Behind a stepper motor sits a box in which its wires meet two cable sockets. Positions are across and up from the motor's axis.

- The box stands on spacers, 5.5 mm behind the motor. The motor has M3 threads at (±16, 25) and (±25, −16). Its cable neck, 18 mm across and 9 mm long, must enter the box.
- A circuit board, 51 × 38 × 1.6 mm, is centred at (0, 5), with four M3 holes at 28 × 27 mm. Its plugs and wires need 24 mm above it.
- Two M12 sockets face up. Each has an M16 thread, a 20 mm flange inside and a 19 mm nut outside, and reaches 13 mm into the box.
- A sheet lid closes the rear.

Cable screens end on the sockets and must connect to the motor's case. A person may lean on the box with 250 N. It comes off before bakes. The yearly number is 60.

The box is pocketed from solid 6061. At 60 a year a casting die wouldn't pay, and metal walls carry the cable screens' connection to the motor. The seats of sockets and screws must stay free of anodising for that; the sockets themselves are painted, so the contact is to be tested.

It measures 66 × 73 × 34.5 mm, with a 4 mm floor and 3 mm walls. The board stands on four bosses 4 mm high, since the heads of the box's own screws are 3 mm high and lie partly under its edge. Above it remain 34.5 − 4 − 4 − 1.6 = 24.9 mm. The bosses' threads are blind and run on into the floor.

The box sits 10.5 mm above the motor's axis. Its roof is then 44 mm up inside, so the sockets end at 31 mm, 7 mm clear of the board. Their 16.2 mm holes are 31 mm apart, which leaves 9 mm between the nuts' corners for a spanner.

An 18.5 mm hole takes the neck. Four lugs on the side walls hold the lid's screws.

CAD program (OpenSCAD, mm):

```openscad
// Connection box. Milled from the lid's side; its origin lies on the motor's axis, outside the floor.

$fn = 96;
eps = 0.01;

// Screws: thread diameter, length, depth of the thread in a blind hole
BOX_SCREW = [3, 16, 9];
BOARD_SCREW = [3, 6, 5.5];
LID_SCREW = [3, 8, 8];
// By thread diameter
PITCH = [[2, 0.4], [2.5, 0.45], [3, 0.5], [4, 0.7], [5, 0.8], [6, 1], [8, 1.25], [10, 1.5]];
TAP_DRILL = [[2, 1.6], [2.5, 2.05], [3, 2.5], [4, 3.3], [5, 4.2], [6, 5], [8, 6.8], [10, 8.5]];
CLEAR = [[2, 2.4], [2.5, 2.9], [3, 3.4], [4, 4.5], [8, 8.4]];
DRILL_POINT = 140;
EDGE = 0.5;  // play of the motor's neck in its hole, on the diameter
BLOCK_RIGHT = 94;
HOUSING_L = 53.5;
GEARHEAD_X = BLOCK_RIGHT + HOUSING_L;
GEARHEAD_L = 52.5;
ADAPTER_X = GEARHEAD_X + GEARHEAD_L;
ADAPTER_L = 24.5;
MOTOR_X = ADAPTER_X + ADAPTER_L;
FRONT_CAP_L = 11;
STATOR_L = 54;
REAR_CAP_L = 11;
ENCODER_L = 16;
MOTOR_L = FRONT_CAP_L + STATOR_L + REAR_CAP_L + ENCODER_L;
OUTLET_D = 18;
SPACER_L = 5;
WASHER_T = 0.5;
SPACER_SPOTS = [[-16, 25], [16, 25], [-25, -16], [25, -16]];
BOX_X = MOTOR_X + MOTOR_L + WASHER_T + SPACER_L;
BOX_W = 66;
BOX_TALL = 73;
BOX_L = 34.5;
BOX_UP = 10.5;
BOX_CORNER = 1;
BOX_WALL = 3;
BOX_FLOOR = 4;
BOX_FILLET = 4.5;
BOX_LUG_R = 3.5;
LID_SCREW_ACROSS = 59;
LID_SCREW_UP = 28;
BOSS_D = 7;
BOSS_L = 4;  // under the board, low enough for the wires to bend between plugs and lid
BOARD_UP = 5;
BOARD_SCREW_ACROSS = 28;
BOARD_SCREW_UP = 27;
SOCKET_X = 338;
SOCKET_OFF = 15.5;
SOCKET_HOLE = 16.2;

module corners(across, up) {
    for (y = [-1, 1], x = [-1, 1])
        translate([x * across / 2, y * up / 2]) children();
}

// A place on the roof: z points down into the box, y toward the lid.
module frontal(x, y, z) {
    translate([x, y, z]) rotate([90, 0, 0]) children();
}

// A blind hole with its drill point, down from z = 0.
module drilled(d, depth) {
    rotate_extrude()
        polygon([
            [0, eps], [d / 2, eps], [d / 2, -depth],
            [0, -depth - d / 2 / tan(DRILL_POINT / 2)]
        ]);
}

// A blind tapped hole, drilled two pitches deeper than its thread.
module tapped(screw) {
    d = screw[0];
    depth = screw[2];
    translate([0, 0, -depth]) cylinder(d = d, h = depth + eps);
    drilled(lookup(d, TAP_DRILL), depth + 2 * lookup(d, PITCH));
}

module outline() {
    offset(r = BOX_CORNER)
        square([BOX_W - 2 * BOX_CORNER, BOX_TALL - 2 * BOX_CORNER], center = true);
}

// The inside, with lugs for the lid's screws
module pocket() {
    offset(r = BOX_FILLET) offset(delta = -BOX_FILLET)
        difference() {
            square([BOX_W - 2 * BOX_WALL, BOX_TALL - 2 * BOX_WALL], center = true);
            corners(LID_SCREW_ACROSS, LID_SCREW_UP) circle(BOX_LUG_R);
        }
}

module box() {
    difference() {
        union() {
            difference() {
                translate([0, BOX_UP, 0]) linear_extrude(BOX_L) outline();
                translate([0, BOX_UP, BOX_FLOOR]) linear_extrude(BOX_L) pocket();
            }
            translate([0, BOARD_UP, BOX_FLOOR - eps])
                corners(BOARD_SCREW_ACROSS, BOARD_SCREW_UP)
                    cylinder(d = BOSS_D, h = BOSS_L + eps);
        }
        translate([0, 0, -eps]) {
            cylinder(d = OUTLET_D + EDGE, h = BOX_FLOOR + 2 * eps);
            for (spot = SPACER_SPOTS)
                translate(spot)
                    cylinder(d = lookup(BOX_SCREW[0], CLEAR), h = BOX_FLOOR + 2 * eps);
        }
        translate([0, BOARD_UP, BOX_FLOOR + BOSS_L])
            corners(BOARD_SCREW_ACROSS, BOARD_SCREW_UP) tapped(BOARD_SCREW);
        translate([0, BOX_UP, BOX_L])
            corners(LID_SCREW_ACROSS, LID_SCREW_UP) tapped(LID_SCREW);
        for (side = [-1, 1])
            frontal(side * SOCKET_OFF, BOX_UP + BOX_TALL / 2 + eps, SOCKET_X - BOX_X)
                cylinder(d = SOCKET_HOLE, h = BOX_WALL + 2 * eps);
    }
}

box();
```
